An upright wall closes the front of a pallet truck's chassis and carries the foot of its lift ram. Sizes in mm from the floor, the middle plane and the wall's front face.
- Skirt inside faces at ±350, up to 262 high. Above them a cover narrows inside from ±353 to ±341 at height 720; a top cover begins at 727.
- A cable duct is welded underneath, its top at 100. Two 10 thick tower plates butt on the back at ±215.
- Two 25 thick cranks at ±175 pass through, sweeping heights 113 to 208. Two 25 thick links at ±196.5 sweep 578 to 715.
- The ram's pin, 33 in front at height 215, pushes down with 31 kN through lugs at ±18.5.
- Two M12 x 1 sensors at 37 across, heights 505 and 630. Cables and a hose pass in 48 grommets at (302, 620) and (-283, 412).
- Indoors; 40 a year.

The wall is flat and has many openings, so I laser-cut it from 12 mm S355 and weld it in; only the two sensor holes are tapped afterwards.

The ram's push stands 39 mm off the middle of the wall's thickness and makes 31 kN × 39 mm = 1.2 kNm. If the 323 mm strip between the crank slots took all of it, the stress would be 156 MPa; at 8 mm thickness it would be about 330 MPa. Twelve millimetres also gives the sensors a thread as long as its diameter.

All four slots are 27 mm wide, 1 mm clear of each side of the moving plates. The crank slots end at 218, 10 mm above the sweep, and open downward. The link slots start at 562 and open upward, because closing them would leave only 5 mm over the links. Above the skirt the sides taper in to ±338 at the top and stay 3 mm inside the cover.

CAD program (FreeCAD, mm):

```python
"""Bulkhead."""

import math
import FreeCAD as App
import Part
from FreeCAD import Vector

HALF_WIDTH = 356
SKIRT_TOP = 262
BULKHEAD_T = 12
CHASSIS_TOP = 720
GROMMET_D = 48
BATTERY_GROMMET = (302, 620)
FORK_Y = 175
LIFT = 125
LINK_T = 25
LINK_Y = 196.5
RIB_Y = 37
LIFT_SENSOR_Z = (505, 505 + LIFT)
BAY_T = 6
BAY_INSIDE = HALF_WIDTH - BAY_T


def outline(*corners):
    """A polygon of corners (y, z) or (y, z, radius)."""
    spans = []
    for before, corner, after in zip(corners[-1:] + corners[:-1], corners, corners[1:] + corners[:1]):
        here = Vector(0, *corner[:2])
        back, on = ((Vector(0, *other[:2]) - here).normalize() for other in (before, after))
        r, half = corner[2] if len(corner) > 2 else 0, back.getAngle(on) / 2
        spans.append((here + back * (r / math.tan(half)),
                      here + (back + on).normalize() * (r / math.sin(half) - r),
                      here + on * (r / math.tan(half))))
    return closed(spans)


def closed(spans):
    """A face of arcs (start, middle, end), joined by straight lines."""
    edges = []
    for span, following in zip(spans, spans[1:] + spans[:1]):
        if (span[0] - span[2]).Length > 1e-6:
            edges.append(Part.Arc(*span).toShape())
        if (span[2] - following[0]).Length > 1e-6:
            edges.append(Part.LineSegment(span[2], following[0]).toShape())
    return Part.Face(Part.Wire(edges))


def holes(d, points):
    """Round holes through the bulkhead, at points (y, z)."""
    return [Part.makeCylinder(d / 2, BULKHEAD_T + 2, Vector(-1, y, z), Vector(1, 0, 0)) for y, z in points]


PUMP_Y = -283
PUMP_Z = 412


def make_bulkhead():
    """The chassis' front wall, slotted for the cranks and the upper links; origin on its back face."""
    crank, link = [(y - LINK_T / 2 - 1, y + LINK_T / 2 + 1) for y in (FORK_Y, LINK_Y)]
    half = [(crank[0], 100), (crank[0], 218, 4), (crank[1], 218, 4), (crank[1], 100), (BAY_INSIDE, 100), (BAY_INSIDE, SKIRT_TOP), (BAY_INSIDE - 12, CHASSIS_TOP, 10),
            (link[1], CHASSIS_TOP), (link[1], 562, 4), (link[0], 562, 4), (link[0], CHASSIS_TOP)]
    part = outline(*half, *[(-c[0], *c[1:]) for c in half[::-1]]).extrude(Vector(BULKHEAD_T, 0, 0))
    cutters = holes(GROMMET_D, [BATTERY_GROMMET, (PUMP_Y, PUMP_Z)])
    cutters += holes(12, [(RIB_Y, z) for z in LIFT_SENSOR_Z])
    return part.cut(cutters)


result = make_bulkhead()
Part.show(result)
```
